The roof of a racing drone's body carries the battery, which lies flat on it under the pilot's strap. At full thrust the battery presses down with 50 N; allow for 55 N.

All positions are from the body's centre, y towards the tail. The plate rests on eight 5 mm posts with M3 threads, at (±16.2, -68.5), (±10.3, ±36.7) and (±9.7, 90). Nothing may stand up under the battery.

Two upright camera plates, 2.5 mm thick, enter from below at x = ±10.75, y = -68.3, with tabs 4.5 mm long and 2.85 mm high. The camera between them pivots at y = -75.5, 11.5 mm below your underside. Its lens is 14 mm across, reaches 14 mm from the pivot and must tilt to 50 degrees up.

Propeller discs of 88 mm radius turn just above, centred at (±115, ±99.5). Stay 5 mm clear of them in plan. Keep it light. 3,000 a year.

Bending under the battery is worst between the middle posts, 73 mm apart. The plate is 3 mm phenolic laminate, 27.6 mm wide there, with a lattice of 2.2 mm ribs to save weight. At least 9.8 mm of material remains across the lattice, so an even 55 N gives (55 x 73 / 8) / (9.8 x 3² / 6) = 34 MPa.

Three millimetres also hides the 2.85 mm tabs and leaves depth for countersunk screws, so the top stays flat. The tab slots have 0.2 mm of play and round corner reliefs.

At the nose the edge is cut back between two horns, which gives the lens room to tilt up. The flanks stay about 10 mm clear of the propeller discs.

Everything is routed from one sheet. The lattice corners are rounded to 0.85 mm for a small cutter. Several more holes and slots lie in front of and behind the lattice.

The part in FreeCAD (millimetres):

```python
"""Top plate."""

import math

import FreeCAD as App
import Part
from FreeCAD import Vector

TOP_T = 3
SIDE_T = 2.5
CORNER_R = 1.5
M3_CLEAR = 3.2
M3_SINK_D = 6.72  # ISO 10642


def pair(x, y):
    return [(x, y), (-x, y)]


def four(x, y):
    return pair(x, y) + pair(x, -y)


NOSE_POSTS, MID_POSTS, TAIL_POSTS = pair(16.2, -68.5), four(10.3, 36.7), pair(9.7, 90)
TOP_EDGE = [(3.5, -71, 7), (7.5, -73.5, 7), (10.5, -81), (21.2, -70.5, 4.5), (21.2, -66, 4.5), (15.3, -61), (15.3, -32), (13.8, -29), (13.8, 29),
            (15.5, 36), (15.5, 42, 4), (11.5, 47, 6), (10.3, 73, 6), (14.5, 80, 4), (14.3, 94.7, 3.5)]
LATTICE_Y, LATTICE_BAY, LATTICE_ANGLE, RIB = 1.3, 32, 41, 2.2
LATTICE_EDGE = [(3.5, -36), (10, -29), (10, 29), (3.5, 36)]
REAR_WINDOW = [(3.5, 41.5), (7.2, 46), (5.6, 68)]
CAMERA_W = 19
SIDE_X = (CAMERA_W + SIDE_T) / 2
TOP_TAB = (-68.3, 4.5)
TAB_PLAY = 0.2
SLOT_RELIEF_D = 1.3
UP = Vector(0, 0, TOP_T)


def rounded(corners, radius=CORNER_R):
    points = [Vector(corner[0], corner[1], 0) for corner in corners]
    arcs = []
    for i, (x, y, *own) in enumerate(corners):
        r = own[0] if own else radius
        point = points[i]
        back = (points[i - 1] - point).normalize()
        ahead = (points[(i + 1) % len(points)] - point).normalize()
        half_angle = back.getAngle(ahead) / 2
        reach = r / math.tan(half_angle)
        middle = point + (back + ahead).normalize() * (r / math.sin(half_angle) - r)
        arcs.append(Part.Arc(point + back * reach, middle, point + ahead * reach))
    edges = []
    for arc, following in zip(arcs, arcs[1:] + arcs[:1]):
        edges.append(arc.toShape())
        edges.append(Part.LineSegment(arc.EndPoint, following.StartPoint).toShape())
    return Part.Face(Part.Wire(edges))


def outline(half):
    """A shape that is symmetric about the y axis."""
    return rounded([*half, *[(-x, *rest) for x, *rest in reversed(half)]])


def rib(width, length, y=0, angle=0):
    strip = Part.makePlane(width, length, Vector(-width / 2, -length / 2, 0))
    return strip.rotated(Vector(0, 0, 0), Vector(0, 0, 1), angle).translated(Vector(0, y, 0))


def holes(centres, diameter):
    return [Part.makeCylinder(diameter / 2, TOP_T, Vector(x, y, 0)) for x, y in centres]


def tab_slots(tab):
    width, length, inset = SIDE_T + TAB_PLAY, tab[1] + TAB_PLAY, 0.7 * SLOT_RELIEF_D
    dx, dy = (width - inset) / 2, (length - inset) / 2
    centres = pair(SIDE_X, tab[0])
    slots = [Part.makeBox(width, length, TOP_T, Vector(x - width / 2, y - length / 2, 0)) for x, y in centres]
    reliefs = holes(
        [(x + i, y + j) for x, y in centres for i, j in four(dx, dy)],
        SLOT_RELIEF_D,  # clears the tab's corners
    )
    return slots[0].multiFuse(slots[1:] + reliefs)


def straight_slot(x, y, length, width):
    """A slot along y with round ends."""
    r, s = width / 2, (length - width) / 2
    a, b = Vector(x + r, y + s, 0), Vector(x - r, y + s, 0)
    c, d = Vector(x - r, y - s, 0), Vector(x + r, y - s, 0)
    edges = [
        Part.Arc(a, Vector(x, y + s + r, 0), b).toShape(),
        Part.LineSegment(b, c).toShape(),
        Part.Arc(c, Vector(x, y - s - r, 0), d).toShape(),
        Part.LineSegment(d, a).toShape(),
    ]
    return Part.Face(Part.Wire(edges)).extrude(UP)


def curved_slot(start, middle, end, width):
    """A slot along an arc that runs clockwise, with round ends."""
    r = width / 2
    centre = Part.Circle(start, middle, end).Center
    out_start, out_middle, out_end = [(p - centre).normalize() * r for p in (start, middle, end)]
    start_tip = start + Vector(-out_start.y, out_start.x, 0)
    end_tip = end + Vector(out_end.y, -out_end.x, 0)
    edges = [
        Part.Arc(start + out_start, middle + out_middle, end + out_end).toShape(),
        Part.Arc(end + out_end, end_tip, end - out_end).toShape(),
        Part.Arc(end - out_end, middle - out_middle, start - out_start).toShape(),
        Part.Arc(start - out_start, start_tip, start + out_start).toShape(),
    ]
    return Part.Face(Part.Wire(edges)).extrude(UP)


def countersunk(x, y):
    depth = (M3_SINK_D - M3_CLEAR) / 2
    hole = Part.makeCylinder(M3_CLEAR / 2, TOP_T, Vector(x, y, 0))
    sink = Part.makeCone(M3_CLEAR / 2, M3_SINK_D / 2, depth, Vector(x, y, TOP_T - depth))
    return hole.fuse(sink)


ribs = [rib(RIB, 3 * LATTICE_BAY), rib(LATTICE_BAY, RIB)]
for rib_y in (-LATTICE_BAY / 2, LATTICE_BAY / 2):
    for rib_angle in (LATTICE_ANGLE, -LATTICE_ANGLE):
        ribs.append(rib(RIB, 1.2 * LATTICE_BAY, rib_y, rib_angle))
lattice_cells = outline(LATTICE_EDGE).cut(ribs)
lattice = []
for cell in lattice_cells.Faces:
    inner = cell.makeOffset2D(-0.85, join=2)
    window = inner.makeOffset2D(0.85)  # the cutter's radius in the corners
    lattice.append(window.extrude(UP).translated(Vector(0, LATTICE_Y, 0)))

rear_window = outline(REAR_WINDOW).extrude(UP)
side_holes = holes([(x, -52 + y) for x in (-11.2, 11.2) for y in (-9, -3, 3, 9)], M3_CLEAR)
arc_slot = curved_slot(Vector(-6.2, -43, 0), Vector(0, -42.3, 0), Vector(6.2, -43, 0), 3.6)

plate = outline(TOP_EDGE).extrude(UP)
plate = plate.cut(lattice)
plate = plate.cut([rear_window, tab_slots(TOP_TAB), arc_slot] + side_holes)
plate = plate.cut(
    [straight_slot(x, y, 9, 5.6) for x, y in pair(5.1, -63)]
    + holes([(0, 77.5)], 8)
    + holes(pair(6.8, 77.5), M3_CLEAR)
    + holes(pair(3, 88), 4.2)
    + holes(pair(11, 83), 1.6)
)
plate = plate.cut([countersunk(x, y) for x, y in NOSE_POSTS + MID_POSTS + TAIL_POSTS])

result = plate.removeSplitter()
Part.show(result)
```
